Needed: a holder that keeps a lithium pack down on the hatch of a pipe crawler, 200 a year. Positions are from the hatch's centre, heights from its inner face.

1. The pack is 57 mm long, 70 mm wide, 38 mm high and weighs 0.3 kg. A 3 mm self-adhesive foam pad, 41 mm long and 52 mm wide, lies under it and another over it; each is to be squeezed to 2 mm.
2. The hatch offers four M3 threads at (±37.5, ±15), on ledges 5 mm high.
3. The whole must pass an opening 88 mm long.
4. A battery connector sits on top. Its two M3 clearance holes are at (-10, ±16), and it needs studs there.
5. A fuse holder with 2 mm lugs shares the two threads at x = -37.5.
6. A knock of 10 g may come from any side. The inside of the box is dry.

The pack, pads and ledges fix where the roof must be: 2 + 38 + 2 = 42 mm above the hatch, or 37 mm above the ledges. Screwing the feet down to the ledges then squeezes both pads by the right amount, with nothing to adjust.

A hat-shaped strip does this in one piece. It is laser-cut from 1.5 mm 5052-H32 and bent, the feet first and then the walls. It is 44 mm wide, with walls 59 mm apart inside, 1 mm clear of the pack at each end. The pads' glue holds the pack sideways. The feet reach 42.5 mm from the centre, so 85 mm passes the opening.

If the pack is thrown upward at 10 g it pushes with 29 N. The squeezed pads press on the roof as well: soft foam squeezed by a third gives about 0.03 MPa, or 0.03 x 44 x 41 = 54 N under the strap. Across the 60.5 mm roof the two together give at most 83 x 60.5 / 4 / 14.25 = 88 MPa at the stud holes, and 5052-H32 yields at about 190 MPa.

Two 3 mm holes take clinched studs with flush heads, so nothing stands out toward the cells. Such M3 studs need about 5.6 mm from their centres to the strap's edges, or the edge bulges and the stud holds badly. This sets the strap's width: 44 mm gives 6 mm, where 40 mm would leave only 4 mm.

CAD program (build123d, mm):

```python
"""Battery strap. Its feet stand on z = 0, the top of the ledges, 5 above the hatch's inner face.
BELLY (that inner face), BATTERY_TOP_Z and STRAP_Z are heights above the ground."""

from build123d import *

CLEAR = {2.5: 2.9, 3: 3.4, 4: 4.5, 5: 5.5, 6: 6.6}  # ISO 273 clearance holes
BELLY = 64
OPENING_L = 88
LEDGE_L = 12
LEDGE_H = 5
LEDGE_X = (OPENING_L - LEDGE_L) / 2 - 0.5
SHEET_T = 1.5
BATTERY_L = 57
BATTERY_H = 38
FOAM_SQUEEZED = 2
BATTERY_TOP_Z = BELLY + FOAM_SQUEEZED + BATTERY_H
STRAP_Z = BATTERY_TOP_Z + FOAM_SQUEEZED
STRAP_W, STRAP_IN_X, STRAP_END_X, STRAP_SCREW_Y = 44, BATTERY_L / 2 + 1, 42.5, 15  # it draws the pack down onto the hatch; its width leaves 6 beside the studs' centres
STRAP_SCREWS = [(x, y) for x in (-LEDGE_X, LEDGE_X) for y in (-STRAP_SCREW_Y, STRAP_SCREW_Y)]
POLE_BACK_X = -18
WING_X = POLE_BACK_X + 8
WING_Y = 16
STUD_D = 3
STUDS = [(WING_X, y) for y in (-WING_Y, WING_Y)]


def mirrored(half):
    """A symmetric run of points from its half at positive x."""
    return [(-x, y) for x, y in reversed(half)] + list(half)


def bent(section, plane):
    """The cut face of bent sheet; section is (corners of the middle line, thickness, inner radius)."""
    points, thickness, radius = section
    with BuildSketch(plane) as face:
        with BuildLine():
            FilletPolyline(*points, radius=radius + thickness / 2)
        trace(line_width=thickness)
    return face.sketch


def hat(wall, height, foot, thickness, radius):
    """A hat section standing on its feet; wall and height are outside sizes."""
    return mirrored([(wall - thickness / 2, height - thickness / 2), (wall - thickness / 2, thickness / 2), (foot, thickness / 2)]), thickness, radius


BATTERY_STRAP = hat(STRAP_IN_X + SHEET_T, STRAP_Z + SHEET_T - BELLY - LEDGE_H, STRAP_END_X, SHEET_T, SHEET_T)

with BuildPart() as strap:
    extrude(bent(BATTERY_STRAP, Plane.XZ), amount=STRAP_W / 2, both=True)
    corners = strap.edges().filter_by(Axis.Z).group_by(Axis.X)
    fillet(corners[0] + corners[-1], 4)
    with Locations(*STRAP_SCREWS):
        Hole(CLEAR[3] / 2)
    with Locations(*STUDS):
        Hole(STUD_D / 2)

result = strap.part
```
